The battery of a driverless carrier stands on the vehicle's steel floor. It is lowered in from above and must not creep forward or back in service.

- Pack: 300 mm across, 240 mm along the travel, 150 mm high, 20 kg, with 5 mm rounded edges.
- Datum: the pack's middle. The floor has M5 threads 165 mm to each side and 15 mm ahead and behind. It is flat over 356 mm across and 256 mm along.
- A strap over the pack holds it down and sideways. Its feet, 56 mm wide and reaching 173 mm from the middle, use the same four screws and lie on this part.
- Load: a knock of 1 g along the travel, 196 N.
- Dry indoor use, 200 a year.

Only two sides need a stop, since the strap takes the others. That makes the tray a single strip with two bends: laser cut from 2 mm S235, folded and zinc plated.

The lips stand 20 mm high at front and rear, 242 mm apart inside, so the pack drops in with 1 mm to spare at each end. The 2 mm inside bend radius stays clear of the pack's 5 mm edges. A 196 N push near the top of one lip gives about 3.5 N·m over its 346 mm length, or 15 MPa.

The floor of the tray runs 346 mm across, which puts it under the full length of the strap's feet. Four 5.5 mm holes let the strap's screws clamp both pieces to the vehicle, so the tray needs no screws of its own.

The model, in build123d:

```python
"""Battery tray. The origin lies on its underside, 77 mm below the pack's middle; y runs along the travel and z up."""

from build123d import *

SIDES = (1, -1)
CLEAR = {3: 3.4, 4: 4.5, 5: 5.5, 6: 6.6, 8: 9}  # ISO 273 medium
STRIP_CORNER = 4  # free corners of bent strips
PACK_SIZE = (300, 240, 150)
TRAY_T = 2
TRAY_L = 346
TRAY_LIP = 20
STRAP_SCREWS = (330, 30)
TRAY_HALF = PACK_SIZE[1] / 2 + 2
TRAY_LINE = [(-TRAY_HALF, TRAY_LIP), (-TRAY_HALF, TRAY_T / 2), (TRAY_HALF, TRAY_T / 2), (TRAY_HALF, TRAY_LIP)]


def grid(across, along, x=0, y=0):
    return [(x + s * across / 2, y + e * along / 2) for e in SIDES for s in SIDES]


def bent(line, thickness, plane):
    """The section of a bent sheet along its middle line; the inside radius is one thickness."""
    with BuildSketch(plane) as section:
        with BuildLine():
            FilletPolyline(*line, radius=1.5 * thickness)
        trace(line_width=thickness)
    return section.sketch


def drilled_strip(line, thickness, plane, width, *holes):
    """A strip bent along line, with its free corners rounded and upright holes given as (diameter, places)."""
    with BuildPart() as strip:
        extrude(bent(line, thickness, plane), amount=width / 2, both=True)
        ends = [plane.from_local_coords((*line[k], s * width / 2)) for k in (0, -1) for s in SIDES]
        fillet([e for e in strip.edges() if any((e @ 0.5 - end).length < 0.01 for end in ends)], STRIP_CORNER)
        for d, places in holes:
            with Locations(*places):
                Hole(d / 2)
    return strip.part


result = drilled_strip(TRAY_LINE, TRAY_T, Plane.YZ, TRAY_L, (CLEAR[5], grid(*STRAP_SCREWS)))
```
